Everything on a small indoor tracked robot bolts to this body, whose two sides have outer faces 140 mm apart. With x forward from the middle road axle and z up from the floor, in mm, each side takes M6 axles at (-83.5, 25.1), (0, 24.5), (91.5, 25.1), at (120.5, 59) with 2.5 of forward adjustment, and at x = -17 sliding from z = 72 to 95; a gearmotor at (-115.5, 63) has a 7 mm pilot and M3 screws 8.5 above and below; cross plates take M3 at (109.1, 68.4), (100.6, 76.9), (-148, 53), (-144.4, 70.1), (69.5, 45.5) and (82, 45.5), and a battery carrier at (-45.5, 90) and (12, 84). A removable deck rests at z = 122, with M3 screws from above at x = -114 and 12, y = ±60. Each road wheel brings 40 N, 24 mm outside the side; 15 mm must stay clear of the floor, and 3,000 are needed a year.

All axles must stay in line, so I make both sides, the bonnet that joins them and the deck flanges from one laser-cut blank of 2 mm 5052-H32. The flanges are folded first, then both sides down from the bonnet, all at a 2 mm inner radius.

At the middle and rear road axles the lower edge drops into a lobe of 7 mm radius. That leaves 3.8 mm of metal round a 6.4 mm hole and at least 17.5 mm above the floor. Behind the rear axle the side keeps this depth as a heel, because a slot above the axle weakens it there.

The sliding axle gets an upright slot 6.4 mm wide and 29 mm long; the adjustable front one gets a short level slot. The deck's screws come from above, so the flanges have 4.2 mm holes for clinch nuts, drilled after folding. Three windows in each side save weight and give a view of the wiring.

The part in CadQuery (millimetres):

```python
"""Hull."""

from math import cos, hypot, radians, sin
import cadquery as cq

SIDES = -1, 1
SHEET = 2
BEND_R = 2
BEND_OUT = BEND_R + SHEET
SLOT_W = 3.2  # equipment slots take M3
M3_CLEAR = 3.4
M6_CLEAR = 6.4
CLINCH_HOLE = 4.2  # for an M3 self-clinching nut
PITCH = 9.65
KNUCKLE_R = 1.7
RIB_TOP = 3.8
WHEEL_R = 19
BOSS_CLEAR = 7.2
MOTOR_HOLES = 17
WRAP_R = hypot(WHEEL_R + KNUCKLE_R, PITCH / 2)  # the pins' circle where the track wraps a wheel
REAR = (-83.5, RIB_TOP + WRAP_R)
MIDDLE = (0, RIB_TOP + KNUCKLE_R + WHEEL_R)
FRONT = (91.5, RIB_TOP + WRAP_R)
IDLER = (120.5, 59)
SPROCKET = (-115.5, 63)
ROLLER_X, ROLLER_SLOT = -17, (69, 98)
IDLER_TRAVEL = 2.5  # forward; this slot lies under the sleeve and the nut
HULL_Y = 70
FOLD_Y = HULL_Y - BEND_OUT
DECK_Z = 122
FLANGE_X, FLANGE_Y = (-127, 25.5), 49
BONNET_Z = 94
BONNET_X, BONNET_FOLD_X, BONNET_EDGE_Y = (34, 101), (46, 97), 59
BELLY_Z = 29.5
LOBE_R, NOSE_R = 7, 10
HEEL_X, HEEL_Z, HEEL_R = -100, REAR[1] - LOBE_R, 10  # behind the rear road wheel the side keeps its lobe's depth, and carries that axle past the slot above it
SIDE_WINDOWS = (  # corners and their radius
    ([(-73, 55.5), (-30.5, 55.5), (-24, 73), (-66.5, 73)], 3),
    ([(-13, 55.5), (48.5, 55.5), (55, 73), (-6.5, 73)], 3),
    ([(-2, 98), (21, 98), (4, 111.5), (-23, 111.5)], 1.5),
)
SIDE_SLOTS = ((-101, -64, 35, 5.5), (-92, -62, 91.5, 5.5))  # from x, to x, z, width
SPARE_HOLE, EAR_HOLE = (-45.5, 90), (-125, 115)
DECK_SCREW_X, DECK_SCREW_Y = (-114, 12), 60
EDGE_SLOTS = ((-104, -52), (-45, 1))
BONNET_ACROSS = [(y0, y1, x) for x in (50, 83) for y0, y1 in ((-56, -9), (9, 56))] + [(-59, -26, 95.5), (-19, 19, 95.5), (26, 59, 95.5)]
TAB_HOLE_DEPTH = 8
GRILLE_AT, GRILLE_SLOPE = (109.8, 79), 45
GRILLE_SCREW_V = (-7, 5)
TAIL_AT, TAIL_SLOPE = (-154.5, 61), 168
TAIL_SCREW_V = (-6.5, 11)
FLOOR_Z = 37.5
FLOOR_SCREW_X = (69.5, 82)
HOLDER_X = (SPARE_HOLE[0] - TAB_HOLE_DEPTH, 20)
HOLDER_SCREWS = [SPARE_HOLE, (HOLDER_X[1] - TAB_HOLE_DEPTH, 84)]


def rounded(corners):
    """A polygon of (x, y, corner radius)."""
    points = [corner[:2] for corner in corners]
    polygon = cq.Sketch().polygon(points + points[:1])
    for x, y, radius in corners:
        if radius:
            polygon = polygon.reset().vertices(cq.selectors.NearestToPointSelector((x, y, 0))).fillet(radius)
    return polygon.reset()


def plate_plane(at, slope):
    """The outer face of a cross plate whose normal is slope degrees above +x."""
    normal = (cos(radians(slope)), 0, sin(radians(slope)))
    return cq.Plane((at[0], 0, at[1]), (0, 1 if normal[0] > 0 else -1, 0), normal)


GRILLE = plate_plane(GRILLE_AT, GRILLE_SLOPE)
TAIL = plate_plane(TAIL_AT, TAIL_SLOPE)
FLOOR = cq.Plane((0, 0, FLOOR_Z), (0, 1, 0), (0, 0, -1))
TAB_SCREWS = [(p.x, p.z) for plane, places in ((GRILLE, GRILLE_SCREW_V), (TAIL, TAIL_SCREW_V), (FLOOR, FLOOR_SCREW_X))
              for p in (plane.toWorldCoords((0, v, -TAB_HOLE_DEPTH)) for v in places)]
MOTOR_SCREWS = [(SPROCKET[0], SPROCKET[1] + s * MOTOR_HOLES / 2) for s in (-1, 1)]
DECK_SCREWS = [(x, s * DECK_SCREW_Y) for s in SIDES for x in DECK_SCREW_X]


def side_plane():
    """The outer face of the left side, drawn as (x, z) and facing inward."""
    return cq.Workplane("XZ", origin=(0, HULL_Y, 0))


def side_plate():
    """One side of the hull, up to where its two folds begin."""
    top, shoulder = DECK_Z - BEND_OUT, BONNET_Z - BEND_OUT
    outline = [
        (FLANGE_X[0], top, 0), (FLANGE_X[0], top - 0.5, 0), (-131.5, 114, 3), (-127.5, 109.5, 4),  # rear ear
        (-105, 109.5, 10), (-97.5, 105.5, 3), (-99.5, 100.4, 3),  # rear notch
        (-152, 87.5, 5), (-159, 47.5, 4), (-130, 36, 20),  # tail
        (HEEL_X, HEEL_Z, HEEL_R), (REAR[0], HEEL_Z, 0),  # heel
        (REAR[0], 19.5, 0), (-46, BELLY_Z, 20), (-28, BELLY_Z, 20), (MIDDLE[0], 18.5, 0), (28, BELLY_Z, 20),
        (66, BELLY_Z, 10), (92.8, 16, LOBE_R), (144, IDLER[1] + NOSE_R, NOSE_R), (119, IDLER[1] + NOSE_R, 2),  # front lobe and nose
        (BONNET_FOLD_X[1], shoulder - 0.5, 0), (BONNET_FOLD_X[1], shoulder, 0), (BONNET_FOLD_X[0], shoulder, 0),
        (BONNET_FOLD_X[0], shoulder - 2, 0.9), (BONNET_FOLD_X[0] - 2, shoulder - 2, 0.9),  # bend relief
        (BONNET_FOLD_X[0] - 2, shoulder + 1.5, 2), (12, 112.5, 3), (FLANGE_X[1], top - 0.5, 0), (FLANGE_X[1], top, 0)]
    side = (
        side_plane().placeSketch(rounded(outline)).extrude(SHEET)
        .pushPoints([REAR, MIDDLE]).circle(LOBE_R).extrude(SHEET)
    )
    for corners, radius in SIDE_WINDOWS:
        window = rounded([(x, z, radius) for x, z in corners])
        side = side.cut(side_plane().placeSketch(window).extrude(SHEET))
    for start, end, z, width in SIDE_SLOTS:
        side = side.cut(
            side_plane().pushPoints([((start + end) / 2, z)]).rect(end - start, width).extrude(SHEET)
            .edges("|Y").fillet(1.5)
        )
    side = side.cut(
        side_plane().pushPoints([(ROLLER_X, sum(ROLLER_SLOT) / 2)])
        .rect(M6_CLEAR, ROLLER_SLOT[1] - ROLLER_SLOT[0]).extrude(SHEET)
        .edges("|Y").fillet(2)
    )
    return (
        side
        .pushPoints([(IDLER[0] + IDLER_TRAVEL / 2, IDLER[1])])
        .slot2D(IDLER_TRAVEL + M6_CLEAR, M6_CLEAR).cutBlind(SHEET)
        .pushPoints([REAR, MIDDLE, FRONT]).circle(M6_CLEAR / 2).cutBlind(SHEET)
        .pushPoints([SPROCKET]).circle(BOSS_CLEAR / 2).cutBlind(SHEET)
        .pushPoints(MOTOR_SCREWS + TAB_SCREWS + HOLDER_SCREWS).circle(M3_CLEAR / 2).cutBlind(SHEET)
    )


def bend(start, end, top):
    """A quarter bend along x, from the left side to the sheet whose upper face is at top."""
    diagonal = cos(radians(45))
    return (
        cq.Workplane("YZ", origin=(start, FOLD_Y, top - BEND_OUT))
        .moveTo(BEND_R, 0)
        .lineTo(BEND_OUT, 0)
        .threePointArc((BEND_OUT * diagonal, BEND_OUT * diagonal), (0, BEND_OUT))
        .lineTo(0, BEND_R)
        .threePointArc((BEND_R * diagonal, BEND_R * diagonal), (BEND_R, 0))
        .close()
        .extrude(end - start)
    )


def bonnet_plate():
    half = [(BONNET_X[0], BONNET_EDGE_Y, 5), (BONNET_FOLD_X[0], FOLD_Y - 1, 0), (BONNET_FOLD_X[0], FOLD_Y, 0),
            (BONNET_FOLD_X[1], FOLD_Y, 0), (BONNET_FOLD_X[1], FOLD_Y - 0.5, 0), (BONNET_X[1], BONNET_EDGE_Y, 5)]
    outline = rounded([(x, -y, r) for x, y, r in half] + half[::-1])
    bonnet = cq.Workplane("XY", origin=(0, 0, BONNET_Z)).placeSketch(outline).extrude(-SHEET)
    for start, end, x in BONNET_ACROSS:
        bonnet = bonnet.pushPoints([(x, (start + end) / 2)]).slot2D(end - start, SLOT_W, 90).cutBlind(-SHEET)
    return bonnet


def flange_plate():
    """The left deck flange; its slots lie under those of the deck."""
    outline = rounded([(FLANGE_X[0], FLANGE_Y, 2), (FLANGE_X[1], FLANGE_Y, 2), (FLANGE_X[1], FOLD_Y, 0), (FLANGE_X[0], FOLD_Y, 0)])
    flange = cq.Workplane("XY", origin=(0, 0, DECK_Z)).placeSketch(outline).extrude(-SHEET)
    for start, end in EDGE_SLOTS:
        flange = flange.pushPoints([((start + end) / 2, DECK_SCREW_Y)]).slot2D(end - start, SLOT_W).cutBlind(-SHEET)
    return flange


left = (
    side_plate()
    .union(bend(*BONNET_FOLD_X, BONNET_Z))
    .union(bend(*FLANGE_X, DECK_Z))
    .union(flange_plate())
    .cut(side_plane().pushPoints([EAR_HOLE]).circle(M3_CLEAR / 2).extrude(SHEET))  # so near the fold that it is drilled after bending
)
deck_holes = (
    cq.Workplane("XY", origin=(0, 0, DECK_Z))
    .pushPoints(DECK_SCREWS).circle(CLINCH_HOLE / 2).extrude(-SHEET)
)

result = left.mirror("XZ", union=True).union(bonnet_plate()).cut(deck_holes)
```
